A slit clamp holds the tilting head of a bench instrument. This knob closes it by hand, without tools, and must pull the two lugs together with at least 1 kN.

Take the top of the steel washer on the near lug as datum. Below it, a 9 mm clearance hole runs through the near lug. The M8 thread in the far lug starts 24 mm down and ends 42 mm down. A housing stands beside the knob, 10 mm from the screw's axis, and reaches 27 mm above the datum at the working angle; fingers need to grip above it. The housing tilts with the head. At the steepest setting, 14 degrees further, its top slopes up past the screw 37 mm above the datum; the top's edge is 11 mm from the axis and rounded to 3.2 mm. The knob gets half a turn whenever the angle is changed, and wet gloves and splashes of acetone or ethanol are normal. Yearly need: 3,000.

A pull of 1 kN on M8 takes about 0.2 x 8 x 1,000 = 1,600 N mm. On a grip 44 mm across that is 36 N at each of two opposite fingers, which a hand gives easily.

The housing shapes the rest. A slim neck, about 8 mm in radius, passes it with nearly 2 mm to spare at the working angle, and the grip flares out above. At the steepest setting the housing's edge rises to the foot of the flare, and this sets the flare's height. A flare 2 mm lower would leave only about 0.4 mm, which the tolerances of two moulded parts can use up; here about 1.6 mm is left. The whole knob is 65 mm tall. Seven hollows, cut to a radius of about 19 mm, keep a wet glove from slipping.

The body is phenolic, which stands the solvents and doesn't soften. It is pressed round the hexagon head of a standard M8 x 80 bolt, so the head carries the torque. The bolt reaches 37.6 mm below the datum and has 13.5 mm of thread engaged. Away from the widest rim, where the mould parts, the hollows widen and the sides narrow.

CAD program (OpenSCAD, mm):

```openscad
// Tilt knob. z runs up the screw's axis from the middle of the clamp's slit;
// the datum, the washer's top, is at z = 21.6 (KNOB_SEAT).

$fn = 96;

LUG_W = 40;

KNOB_SEAT = LUG_W / 2 + 1.6;
KNOB_RIM = 80;
KNOB_BOLT_Z = 64;

eps = 0.01;

function xy(p) = [p[0], p[1]];
function unit(v) = v / norm(v);
function heading(v) = atan2(v[1], v[0]);

// The arc of radius r that rounds corner b between a and c.
function arc(a, b, c, r, steps = 16) =
    let (
        u = unit(a - b),
        v = unit(c - b),
        half = acos(u * v) / 2,
        centre = b + unit(u + v) * r / sin(half),
        from = heading(b + u * r / tan(half) - centre),
        to = heading(b + v * r / tan(half) - centre),
        sweep = (to - from + 540) % 360 - 180
    )
    [for (k = [0 : steps])
        let (t = from + sweep * k / steps)
        centre + r * [cos(t), sin(t)]];

// Points (x, y); (x, y, r) rounds a corner.
function outline(points) = [
    for (i = [0 : len(points) - 1])
        each len(points[i]) == 3
            ? arc(xy(points[i - 1]), xy(points[i]), xy(points[i + 1]), points[i][2])
            : [points[i]]
];

// The solid of a profile (r, z) about z.
module turned(points) {
    rotate_extrude() polygon(outline(points));
}

module hexagon(flats, height) {
    cylinder(r = flats / sqrt(3), h = height, $fn = 6);
}

// ISO 4017 M8x80
module make_bolt() {
    translate([0, 0, -80]) cylinder(d = 8, h = 80 + eps);
    hexagon(13, 5.3);
}

// A finger groove, which narrows by 2 degrees up to the rim and flares by 10 above it.
module groove() {
    turned([
        [0, 58],
        [15 / 2, 58],
        [15 / 2 - (KNOB_RIM - 58) * tan(2), KNOB_RIM],
        [13.46 / 2, KNOB_RIM],
        [13.46 / 2 + (88 - KNOB_RIM) * tan(10), 88],
        [0, 88]
    ]);
}

module knob() {
    difference() {
        turned([
            [0, KNOB_SEAT],
            [7.5, KNOB_SEAT],
            [8.2, 57, 14],  // the flare clears the housing's edge at the steepest setting
            [21, 70, 5],
            [22, KNOB_RIM],
            [19, 85, 5],
            [0, 87]
        ]);
        for (k = [0 : 6])
            rotate([0, 0, k * 360 / 7]) translate([26, 0, 0]) groove();
        translate([0, 0, KNOB_BOLT_Z]) make_bolt();
    }
}

knob();
```
